- Upper plate of a stand for two laboratory bottles; it keeps them from tipping when the bench is knocked.
- Datum: midpoint between the bottles, y along their row.
- Bottles: 124 mm across, at y ±68.5 mm, lifted out upward by hand.
- Seven posts carry the plate 103 mm above the stand's base. They are 6 mm across with M3 threads in their ends, at x ±68.5, y ±68.5, and at x 0, y −137, 0 and 137.
- An instrument stands beside it, at x 87.
- A full bottle weighs 2.2 kg. Count on a side push equal to that, 22 N, anywhere on its rim.
- Spilled buffer; wiped down daily, so nothing may stand proud on top.
- Yearly need: 1,500.

Two openings of 126 mm leave each bottle 1 mm all round: easy to lift out, but it cannot lean far. The outline is two discs of 148 mm joined with 12 mm fillets at the waist, so each opening has a band 11 mm wide with the posts in its middle. The edge at x 74 stays clear of the instrument.

Four posts stand round each bottle, the middle one shared. Between two of them the band spans 97 mm. Taken as a straight beam, 22 N gives 22 × 97 / 4 = 530 N·mm on 60 mm³, about 9 MPa, so 3 mm of 5052 is ample.

The outline is laser cut. The seven 3.4 mm holes are drilled and countersunk in a jig, because the screw heads must lie flush; the countersink takes 1.7 of the 3 mm. Powder coat protects the plate from buffer.

The part in CadQuery (millimetres):

```python
"""Stand ring."""

import cadquery as cq

CLEAR = {3: 3.4, 4: 4.5}
SINK_D = 6.8  # for ISO 10642 M3
STAND_PITCH = 137
STAND_D = 148
RING_BORE = 126
STAND_T = 3
BOTTLE_YS = [-STAND_PITCH / 2, STAND_PITCH / 2]
POSTS = [(x, y) for y in BOTTLE_YS for x in (-STAND_PITCH / 2, STAND_PITCH / 2)] + [(0, y) for y in (-STAND_PITCH, 0, STAND_PITCH)]

plate = (
    cq.Workplane("XY")
    .pushPoints([(0, y) for y in BOTTLE_YS])
    .cylinder(STAND_T, STAND_D / 2, centered=(True, True, False))
    .edges("|Z")
    .filter(lambda e: abs(e.Center().y) < 1)
    .fillet(12)
)

plate = (
    plate.faces(">Z")
    .workplane(origin=(0, 0, STAND_T))
    .pushPoints([(0, y) for y in BOTTLE_YS])
    .hole(RING_BORE)
)

plate = (
    plate.faces(">Z")
    .workplane(origin=(0, 0, STAND_T))
    .pushPoints(POSTS)
    .cskHole(CLEAR[3], SINK_D, 90)
)

result = plate
```
